Design the thumb-operated clamp of a field-fitted fibre splice. It must squeeze a holder and a loose plate together, stay where it is put, and open again for at least three redos. x is mm behind the plug's face, z mm above the fibre.

- Holder: 2.0 wide, its edges trimmed to a 2.9 round about the fibre. Top at z 1.00 behind x 11.9, rising to a crest of 1.09 at x 10.9 to 10.6, then 1.07 ahead of x 10.3. Heel underneath at z -1.15, x 12.3 to 16.3.
- Plate underneath: back at z -1.18 ahead of x 10.3; lift it 0.03 when locked.
- Housing: cavity 3.5 wide, roof z 1.7, window open below from x 6.2 to 16. A clip ends the forward travel at x 6.9.
- Nothing may stand below z -2.235, where an adapter slides past.
- Indoors, -10 to 60 °C, ten years under load. Quantity: 300,000 a year.

A clamp that follows moulding scatter has to be a spring, so this is a C-section: a floor under the plate and two hooks over the holder, with side walls of 0.5 to 0.6 mm that flex.

The free gap from floor to hooks is 2.11 mm. Over the heel it spans 2.15 mm, so 0.04 mm of spring holds it open. Locked, it spans 2.22 mm, and 0.11 mm of spring clamps. I estimate 16 N dry and a third of that damp, to be tested.

It is 5 mm long, which leaves 4.1 mm of travel to the clip. Sloped ends on the hooks climb the crest in both directions, and the floor has a lead-in for the heel. The thumb pad stops at z -2.135, 0.1 mm inside the limit, with a notch for a fingernail.

Plain nylon takes the repeated flexing and moulds round two pins that meet under the hooks. It relaxes with heat and years, which is this part's main risk.

The part in OpenSCAD (millimetres):

```openscad
// Slider. X runs back from its own front end, which is 11 behind the plug's face when open and 6.9 when locked; z is from the fibre.

$fn = 96;

PLAY = 0.1; // a side, on running fits
NOSE = 4.47;
WINDOW_Z = -1.3;
CAVITY_W = 3.5;
HOLDER_W = 2;
HOLDER_TOP = 1;
HEEL_Z = -1.15;

SLIDER_L = 5;
SLIDER_BOTTOM = -1.95;
PAD_X = 0.9;
PAD_L = 3.4;
PAD_Z = PLAY - NOSE / 2;

HOOK_L = 4.6;
HOOK_FLAT = 1.4;
HOOK_GAP = 0.8;
HOOK_Z = HOLDER_TOP - 0.04;
HOOK_TOP = 1.55;
HOOK_LEAD = 0.1;
HOOK_R = 0.15;

outer = CAVITY_W / 2 - PLAY;
inner = (HOLDER_W + PLAY) / 2;
middle = SLIDER_L / 2;
foot = [inner, HEEL_Z];
root = [inner - 0.02, HOOK_Z + 0.15];
eps = 0.01;

function unit(v) = v / norm(v);

// Points of an arc of radius r that rounds corner p, between its neighbours a and b
function rounded(a, p, b, r) =
    let (
        u = unit(a - p),
        v = unit(b - p),
        half = acos(u * v) / 2,
        centre = p + unit(u + v) * r / sin(half),
        from = p + u * r / tan(half) - centre,
        to = p + v * r / tan(half) - centre,
        start = atan2(from[1], from[0]),
        sweep = atan2(cross(from, to), from * to),
        steps = ceil($fn * abs(sweep) / 360)
    )
    [for (i = [0:steps]) let (t = start + sweep * i / steps) centre + r * [cos(t), sin(t)]];

// Floor, with a sloping nose, a lead-in for the holder's heel, and a thumb pad that stays inside the LC frame
module floor_plate() {
    translate([0, outer, 0])
        rotate([90, 0, 0])
            linear_extrude(2 * outer)
                polygon([
                    [0.2, HEEL_Z],
                    [0, HEEL_Z - 0.1],
                    [0, SLIDER_BOTTOM + 0.1],
                    [PAD_X - 0.3, SLIDER_BOTTOM],
                    [PAD_X, PAD_Z],
                    [PAD_X + PAD_L, PAD_Z],
                    [PAD_X + PAD_L + 0.1, SLIDER_BOTTOM],
                    [SLIDER_L, SLIDER_BOTTOM],
                    [SLIDER_L, HEEL_Z - 0.1],
                    [SLIDER_L - 0.2, HEEL_Z],
                ]);
}

// Two springy hooks reach over the holder and draw the floor up; they lean in, for room to spread
module hook() {
    heel = [outer, HEEL_Z];
    shoulder = [outer - 0.1, HOOK_TOP];
    tip_top = [HOOK_GAP / 2, HOOK_TOP - 0.1];
    tip = [HOOK_GAP / 2, HOOK_Z];
    toe = [HOOK_GAP / 2, HEEL_Z];

    translate([middle - HOOK_L / 2, 0, 0])
        rotate([90, 0, 90])
            linear_extrude(HOOK_L)
                polygon(concat(
                    [heel],
                    rounded(heel, shoulder, tip_top, 0.5),
                    [tip_top, tip],
                    rounded(tip, root, foot, HOOK_R),
                    rounded(root, foot, toe, HOOK_R),
                    [toe, [outer, WINDOW_Z]]
                ));
}

// Lead-ins at both ends of the hooks
module lead_in() {
    translate([0, root[0] - HOOK_R, HOOK_Z])
        rotate([90, 0, 0])
            linear_extrude(2 * (root[0] - HOOK_R))
                polygon([
                    [HOOK_FLAT / 2, -eps],
                    [HOOK_L / 2 + eps, -eps],
                    [HOOK_L / 2 + eps, HOOK_LEAD],
                    [HOOK_L / 2, HOOK_LEAD],
                    [HOOK_FLAT / 2, 0],
                ]);
}

// Three-cornered notch for a fingernail
module notch() {
    translate([PAD_X + PAD_L / 2 + 0.3, 0, PAD_Z - eps])
        rotate([0, 0, 180])
            cylinder(r = 1.4, h = 0.2 + eps, $fn = 3);
}

difference() {
    union() {
        floor_plate();
        for (side = [0, 1])
            mirror([0, side, 0])
                hook();
    }
    translate([middle, 0, 0])
        for (end = [0, 1])
            mirror([end, 0, 0])
                lead_in();
    notch();
}
```
